Customers bolt their tooling to the rod of an electric actuator through this end piece, which offers them an M8 internal thread and passes on 1,200 N of push or pull. It closes a tube of 25 mm outside diameter with an M22 x 1 internal thread 24 mm deep; measured from the tube's front end, a turning screw inside comes as near as 23.3 mm. The front bushing and a scraper with a 24.3 mm lip are slid on over it during assembly, it works in ordinary factory air, and whoever tightens the tooling must be able to hold it against turning. The yearly need is 4,000.

It is a round piece with two threads, made in thousands: turned from free-cutting steel and nickel plated against rust.

The M8 thread is 13 mm deep, over one and a half diameters; 1,200 N on its 36.6 mm² is 33 MPa. The M22 x 1 shank is 22 mm long including a 2 mm relief, and stops 1.3 mm short of the inner screw's nearest position.

The head is 24.5 mm across, slightly under the tube, so the bushing passes over it. A 30 degree nose starting at 21.6 mm opens the scraper's lip without cutting it. Four flats, 22 mm across and 10 mm long, take a spanner at any quarter turn. They run out at 45 degrees, which leaves a full round collar against the tube.

The part in CadQuery (millimetres):

```python
"""Socket. Z starts at the head's front face and points into the tube, whose front end is at z = 15."""

from math import radians, tan
import cadquery as cq

socket_head_l = 15
socket_d = 24.5
socket_af = 22
flat_l = 10
nose_l = 2.5
tip_thread, tip_thread_l = 8, 13
socket_thread, socket_thread_l = 22, 22
relief_l = 2


def turned(*outline):
    """Half section (diameter, z) for a revolve about Z."""
    return cq.Workplane("XZ").polyline([(d / 2, z) for d, z in outline]).close()


def thread_root(d):
    """Diameter of the relief and of the starting chamfer of a thread of 1 mm pitch."""
    return d - 1.4


def tap_depth(thread_l, pitch):
    """Drilled depth of a blind tapped hole."""
    return thread_l + 3 * pitch


def tapped(d, pitch, thread_l):
    """A blind tapped hole from z = 0 along +Z: thread, tap drill and drill point."""
    core, depth = round(d - pitch + 0.001, 1), tap_depth(thread_l, pitch)
    return turned(
        (0, 0), (d, 0), (d, thread_l), (core, thread_l), (core, depth), (0, depth + core / 2 * tan(radians(20)))
    ).revolve(360, (0, 0, 0), (0, 1, 0))


def socket_outline():
    end, root = socket_head_l + socket_thread_l, thread_root(socket_thread)
    return [(socket_af - 0.4, 0), (socket_d, nose_l), (socket_d, socket_head_l - 0.2), (socket_d - 0.4, socket_head_l), (root, socket_head_l),
            (root, socket_head_l + relief_l), (socket_thread, socket_head_l + relief_l), (socket_thread, end - 0.7), (root, end)]


rise = 2
socket = (
    turned((0, 0), *socket_outline(), (0, socket_head_l + socket_thread_l))
    .revolve(360, (0, 0, 0), (0, 1, 0))
    .cut(tapped(tip_thread, 1.25, tip_thread_l))
)

flat = (
    cq.Workplane("XZ")
    .polyline([(socket_af / 2, 0), (socket_af / 2 + rise, 0), (socket_af / 2 + rise, flat_l + rise), (socket_af / 2, flat_l)])
    .close()
    .extrude(socket_d / 2, both=True)
)
for turn in range(0, 360, 90):
    socket = socket.cut(flat.rotate((0, 0, 0), (0, 0, 1), turn))

result = socket
```
